All cables to the moving head of a dispensing robot leave the base through one opening in a 2 mm steel deck cover. The opening's edge must not chafe them, and drips and dust should stay out of the electronics below.

From the middle of the opening: it measures 56 (x) by 36 mm (y), with 5 mm corners. A row of ten cables and tubes, two of them 8 mm thick and the others 2.5 to 5 mm, crosses at y = -7, filling x = -26 to 24.5. Two 3 mm leads cross at y = -14.5, at x = -24 and -20.5. They all stand still here.

Under the cover a steel ledge begins at x = 32, and two nuts 6.3 mm across stand at y = 36. Adhesive and cleaning wipes reach the place. One per machine, 100 a year.

Rubber is soft against cable jackets and closes most of the opening. I choose NBR sheet, 2 mm thick, cut flat and bonded under the cover. For 100 pieces a moulded grommet would need a tool for a shape that a knife can cut.

The outline is 63 x 52 mm. That laps the steel by 3.5 mm at the sides, where the ledge leaves only 0.5 mm more, and by 8 mm at front and rear, which gives the bond its area.

One slot, 52.5 x 11 mm, takes the row of cables. A notch 9.5 mm wide opens from it toward the front for the two thin leads, so they needn't squeeze in between the thick ones. Every edge of the cut-out lies at least 0.5 mm inside the steel opening, so a cable that leans over meets rubber first.

The rubber alone doesn't keep drips and dust out: the cut-out measures about 620 mm² and the cables fill only about 210 mm² of it, which leaves some 410 mm² open, in gaps up to 5 mm wide. So I have these gaps filled with non-sag neutral-cure silicone once the cables are in place, 4 mm deep, from the rubber's underside to the top of the deck. It cures before the machine is used, and since the cables stand still here, they don't work it loose. Whoever changes a cable has to cut the silicone out and fill the gap again.

The model, in OpenSCAD:

```openscad
// Gate seal, the rubber under the deck's cable opening.
//
// The origin is on the bench, under the middle of the machine's front face; the middle of the opening is at x = 212, y = 410, and the deck's top at z = 93.

$fn = 96;

DECK_Z = 93;
COVER_T = 2;
COVER_Z = DECK_Z - COVER_T;
CABLE_GATE = [212, 410, 56, 36];  // x, y, width, length
// where the cables pass the rubber under the gate
GATE_LANES = [185, 237.5];
GATE_Y = 403;
GATE_SEAL_T = 2;
// the leads of the Y read heads pass ahead of the others
GATE_FRONT_ROW = 191.5;
GATE_FRONT_Y = 395.5;
SCALE_LEAD_D = 3;

function about(middle, size) = [middle - size / 2, middle + size / 2];

// A rectangle between its edges, with rounded corners.
module panel(us, vs, r) {
    translate([us[0] + r, vs[0] + r])
        offset(r = r)
            square([us[1] - us[0] - 2 * r, vs[1] - vs[0] - 2 * r]);
}

x = CABLE_GATE[0];
y = CABLE_GATE[1];
w = CABLE_GATE[2];
length = CABLE_GATE[3];

translate([0, 0, COVER_Z - GATE_SEAL_T])
    linear_extrude(height = GATE_SEAL_T)
        difference() {
            panel(about(x, w + 7), about(y, length + 16), 5);
            // the gaps round the cables are filled with silicone, up to the deck's top
            panel(GATE_LANES, about(GATE_Y + 1, 11), 3);
            panel([GATE_LANES[0], GATE_FRONT_ROW + SCALE_LEAD_D], [GATE_FRONT_Y - 2, GATE_Y + 2], 2);
        }
```
